- Top of a fume extractor: it carries two jointed arms, presses down the filter's seal and lifts off for filter changes. 3,000 a year.
- Datum: centre of its top face; depths run downward, in mm.
- It rests on cabinet walls 466 x 266 outside, which have inward lips 20 to 23 wide.
- A foam frame, 411 x 217 outside and 11 wide, pushes up with 400 N.
- Four latches pull down with 200 N each on steel hooks, at y ±50 on both short sides. The hooks are 15 wide and take up depths 14 to 29.
- Arm inlets at x ±118: each has a 120 square foot with M4 screws at ±50 both ways. The arm's end, 87 across, passes through the lid and is pinched free from below.
- Each arm bends its inlet with up to 5 N m.

The hooks decide the skirt. They reach a depth of 29 mm, so the skirt is 30 deep and gives each a flat face for its spot welds. The latches then pull right beside the walls that the lid rests on, and hardly bend the top.

The lid is 470 x 270 mm outside, which leaves 0.8 mm a side over the walls. It is 1.21 mm DC01 steel, laser-cut, with four bends. The long skirts cover the ends of the short ones, so the seams show only at the sides. Powder coat follows once the hooks are on.

Each arm gets a 92 mm hole, 2.5 mm clear of its end all round. An M4 thread cut in this sheet would have fewer than two turns (1.21 / 0.7), so the eight screw holes are 5.4 mm and take pressed-in nuts.

CAD program (FreeCAD, mm):

```python
"""Lid."""

import math

import FreeCAD as App
import Part
from FreeCAD import Vector

WIDTH = 470
DEPTH = 270
SHEET = 1.21
BEND_R = 1.5
CORNER = BEND_R + SHEET
SKIRT = 30  # depth of the rim, from the top face
SEAM = 0.2
NUT_HOLE = 5.4
INLET_X = 118
PLATE_SCREW = 50
INLET_HOLE = 92
FLANGE_SCREWS = [(x * PLATE_SCREW, y * PLATE_SCREW) for x in (-1, 1) for y in (-1, 1)]


def flange(height, span, leg):
    """A square bend, span long, on the edge x = 0 of a sheet under z = 0. Its leg hangs down and may be longer."""
    c = math.sqrt(0.5)
    y = -span / 2
    outer_top = Vector(0, y, 0)
    outer_end = Vector(CORNER, y, -CORNER)
    inner_end = Vector(BEND_R, y, -CORNER)
    inner_top = Vector(0, y, -SHEET)
    outer_mid = Vector(CORNER * c, y, CORNER * c - CORNER)
    inner_mid = Vector(BEND_R * c, y, BEND_R * c - CORNER)
    profile = Part.Wire([
        Part.Arc(outer_top, outer_mid, outer_end).toShape(),
        Part.LineSegment(outer_end, inner_end).toShape(),
        Part.Arc(inner_end, inner_mid, inner_top).toShape(),
        Part.LineSegment(inner_top, outer_top).toShape(),
    ])
    bend = Part.Face(profile).extrude(Vector(0, span, 0))
    skirt = Part.makeBox(SHEET, leg, height - CORNER, Vector(BEND_R, -leg / 2, -height))
    return bend.fuse(skirt)


def skirted_pan():
    """The sheet with its four skirts: the long ones cover the ends of the short ones."""
    length, width = WIDTH - 2 * CORNER, DEPTH - 2 * CORNER
    end = flange(SKIRT, width, DEPTH - 2 * (SHEET + SEAM)).translated(Vector(length / 2, 0, 0))
    side = flange(SKIRT, length, WIDTH).translated(Vector(width / 2, 0, 0))
    pan = Part.makeBox(length, width, SHEET, Vector(-length / 2, -width / 2, -SHEET))
    bends = [
        bend.rotated(Vector(0, 0, 0), Vector(0, 0, 1), angle)
        for bend, angle in ((end, 0), (end, 180), (side, 90), (side, 270))
    ]
    return pan.multiFuse(bends).removeSplitter()


def hole(diameter, x, y):
    """A cutter through the top sheet."""
    return Part.makeCylinder(diameter / 2, 3 * SHEET, Vector(x, y, -2 * SHEET))


holes = [hole(INLET_HOLE, x, 0) for x in (-INLET_X, INLET_X)]
holes += [hole(NUT_HOLE, x + px, py) for x in (-INLET_X, INLET_X) for px, py in FLANGE_SCREWS]

result = skirted_pan().cut(holes)
Part.show(result)
```
